- Rear plate of the laser carriage on an engraver. It holds the drive motor and, with a second plate in front, straddles a 20 x 20 mm beam.
- Measure from the beam's axis: x along the beam, y up.
- Two M5 bolts at (±35, 20.86) pass through both plates and carry the upper wheels.
- The lower wheel's M5 axle is at (0, -20.86), held by this plate alone. It sits in an eccentric of 1 mm throw, with an 8.8 mm spigot that turns in the plate.
- The motor is 42.3 mm square, centred at (0, 36), with a 22 mm pilot and four M3 screws on a 31 mm square.
- The leads are tied down by one M5 screw near the lower left corner, around (-28, -16).
- At the ends of travel, the beam's end plates come to x = ±55.
- Each axle is clamped with 400 N; the carriage weighs about 0.5 kg.
- 3,000 a year, without tooling.

The loads are small and every fixing lies in one plane, so a laser-cut plate of 5 mm cast acrylic does the job without tooling.

The outline is symmetrical and follows the holes. It is 92 mm wide at the upper axles, which leaves 8.4 mm of acrylic beside each hole and 9 mm to the end plates at the stops. Around the motor it narrows to 46 mm and ends at y = 59, with at least 5 mm left outside the M3 holes.

The lower edge is at y = -24, but the eccentric's 9 mm hole reaches down to -25.4. A tab to y = -30 closes the plate around it and leaves 4.6 mm below. That hole is 1 mm off centre, so the axle is central at mid-setting.

Axle holes are 5.2 mm, close on M5, since they fix the wheels' places. The tie's hole at (-28, -16.5) is an ordinary 5.5 mm clearance hole.

CAD program (CadQuery, mm):

```python
"""Motor plate."""

import cadquery as cq

RAIL = 20
V_TOP = 8.9
PLATE = 5
EDGE_R = 1
M5_CLEAR, M5_CLOSE, M3_CLEAR = 5.5, 5.2, 3.6
HEAD_OUTLINE = [(35, -24), (40, -19), (40, 7), (46, 13), (46, 30), (36, 42), (23, 42), (23, 54), (18, 59)]  # one half
HEAD_TAB = [(11, -24), (7, -30)]  # under the eccentric
WHEEL_D = 24
CROWN = 6.7
WHEEL_X = 35
PRELOAD = 0.04  # the eccentric presses the tyres into the grooves
AXLE_Y = RAIL / 2 + WHEEL_D / 2 - (V_TOP - CROWN) / 2 - PRELOAD
THROW = 1
SPIGOT_HOLE = 9
MOTOR_HOLES = 31
PILOT = 22
MOTOR_Y = 36
HEAD_TIE = (-28, -16.5)


def grid(x, y):
    return [(i * x / 2, j * y / 2) for i in (-1, 1) for j in (-1, 1)]


def both_sides(half):
    return half + [(-x, y) for x, y in reversed(half)]


def hole_grid(x, y, d, at_y=0):
    return [(px, py + at_y, d) for px, py in grid(x, y)]


AXLE_HOLES = [(x, AXLE_Y, M5_CLOSE) for x in (-WHEEL_X, WHEEL_X)]
DRIVE_HOLES = AXLE_HOLES + [(THROW, -AXLE_Y, SPIGOT_HOLE), (0, MOTOR_Y, PILOT + 0.5)] + hole_grid(MOTOR_HOLES, MOTOR_HOLES, M3_CLEAR, MOTOR_Y)
outline = both_sides(HEAD_TAB[::-1] + HEAD_OUTLINE)
holes = DRIVE_HOLES + [(*HEAD_TIE, M5_CLEAR)]
thickness = PLATE
radius = EDGE_R

part = cq.Workplane("XY").polyline(outline).close().extrude(thickness).edges("|Z").fillet(radius)
for x, y, d in holes:
    part = part.cut(cq.Workplane("XY").center(x, y).circle(d / 2).extrude(thickness))

result = part
```
